Right-hand wall of a light-tight chamber, with a drawer slide on its inner face. Datum is the lower front corner of that face; y runs back, z up.

The chamber's side view is (0, 0), (310.5, 0), (310.5, 315), (185.5, 315), (0, 129.5). Floor, rear wall and a hood over front, slope and top close against those edges. Their M3 screws come from outside, 10.3 mm outboard of the inner face: floor y 45.5, 160.5, 275.5; rear z 35, 160, 285; slope (16.7, 146.2), (91, 220.5), (165.2, 294.7); top y 255.5.

The slide takes M4 screws from inside at z 40, y 55.5, 185.5, 285.5. A lamp board sits on two M3 points at z 175, y 77 and 218, its back 3 mm off the inner face.

With the drawer out, 50 N acts 271 mm ahead of the first slide screw, half of it on this wall. Cables run 18 mm outboard. We build 1,500 a year.

The inside must stay clear for slide and light, so all five edges are flanged outward. The flanges reach 15.3 mm from the inner face, short of the cables, and give each neighbour a flat seat on the given screw lines.

The sheet is 2 mm DC01, laser-cut and bent. That is thick enough for clinch nuts: ten M3 in the flanges and three M4 behind the slide. The screws can then be driven from one side.

The front slide screw carries most. Half the load is 25 N, and its lever over the 230 mm between the outer screws adds 25 x 271 / 230 = 29 N, so about 54 N in shear, little for an M4.

Each flange stops 11 mm short of its corners with a relief at both ends, so neighbouring bends don't collide. The small openings left there are for sealant to close. Two 4.2 mm holes take clinched standoffs for the lamp board.

The model, in CadQuery:

```python
"""Right wall. The brief's datum lies at (139.7, 44.5, 20) here; x runs outboard, y back and z up."""

import cadquery as cq

FLANGE_BACK = 42.5
SHEET = 2
BEND = 2
RELIEF = 2
FLANGE_SHORT = 11
FLOOR_Z, FRONT_Y, ROOF_Z, REAR_Y = 20, FLANGE_BACK + SHEET, 335, 355
PAN_X, SLIDE_T, SLIDE_PLAY = 126.5, 12.7, 0.5  # a slide needs 12.7 to 13.5 between the coated sheets
CHASSIS_X = 155
SEAM_X = 150
SIDE_X = PAN_X + SLIDE_T + SLIDE_PLAY
FIELD_Y, ROOF_Y, ROOF_RUN = 192, 188.5, 105  # the 45 degree roof is y = z - ROOF_RUN
CHAMBER = ((FRONT_Y, FLOOR_Z), (REAR_Y, FLOOR_Z), (REAR_Y, ROOF_Z), (ROOF_Z - ROOF_RUN, ROOF_Z), (FRONT_Y, FRONT_Y + ROOF_RUN))
LAMP_Z = 195
LAMP_HOLES = ((-70.5, 0), (70.5, 0))
SLIDE_Y = 77
SLIDE_Z = 60
OUTER_HOLES = (23, 153, 253)
STANDOFF_D = 4.2

ROOF = cq.Plane(origin=(0, ROOF_Y, ROOF_Y + ROOF_RUN), xDir=(-1, 0, 0), normal=(0, 1, -1))
CLINCH = {3: 4.2, 4: 5.4}


def flange(start, end, out, height):
    """Relief and leg of a flange; start to end is the outer corner of its bend."""
    run = end - start
    plane = cq.Plane(origin=end, xDir=out, normal=-run)
    deep, bend = SHEET + BEND + RELIEF, SHEET + BEND
    relief = (
        cq.Workplane(plane)
        .workplane(offset=-RELIEF)
        .moveTo(-deep, -1)
        .rect(deep + 1, SHEET + 2, centered=False)
        .extrude(run.Length + 2 * RELIEF)
    )
    leg = (
        cq.Workplane(plane)
        .moveTo(-deep, 0)
        .lineTo(-bend, 0)
        .tangentArcPoint((0, bend), relative=False)
        .lineTo(0, height)
        .lineTo(-SHEET, height)
        .lineTo(-SHEET, bend)
        .tangentArcPoint((-bend, SHEET), relative=False)
        .lineTo(-deep, SHEET)
        .close()
        .extrude(run.Length)
    )
    return relief, leg


def holes(plane, points, d, depth=SHEET):
    return cq.Workplane(plane).pushPoints(points).circle(d / 2).extrude(depth)


def make_side_wall():
    """The chamber's right wall, flanged outward all round."""
    wall = cq.Workplane("YZ", origin=(SIDE_X, 0, 0)).polyline(CHAMBER).close().extrude(SHEET)
    for a, b in zip(CHAMBER, CHAMBER[1:] + CHAMBER[:1]):
        a, b = cq.Vector(SIDE_X, *a), cq.Vector(SIDE_X, *b)
        along = (b - a).normalized()
        relief, leg = flange(a + along * FLANGE_SHORT, b - along * FLANGE_SHORT, along.cross(cq.Vector(1, 0, 0)), CHASSIS_X - SIDE_X)
        wall = wall.cut(relief).union(leg)

    side = cq.Plane.named("YZ", origin=(SIDE_X, 0, 0))
    floor = cq.Plane.named("XY", origin=(0, 0, FLOOR_Z))
    rear = cq.Plane.named("XZ", origin=(0, REAR_Y, 0))
    top = cq.Plane.named("XY", origin=(0, 0, ROOF_Z))
    return (
        wall
        .cut(holes(floor, [(SEAM_X, y) for y in (90, 205, 320)], CLINCH[3]))
        .cut(holes(rear, [(SEAM_X, z) for z in (55, 180, 305)], CLINCH[3]))
        .cut(holes(ROOF, [(-SEAM_X, v) for v in (-180, -75, 30)], CLINCH[3]))
        .cut(holes(top, [(SEAM_X, 300)], CLINCH[3], -SHEET))
        .cut(holes(side, [(SLIDE_Y + y, SLIDE_Z) for y in OUTER_HOLES], CLINCH[4]))
        .cut(holes(side, [(FIELD_Y + u, LAMP_Z + v) for u, v in LAMP_HOLES], STANDOFF_D))
    )


result = make_side_wall()
```
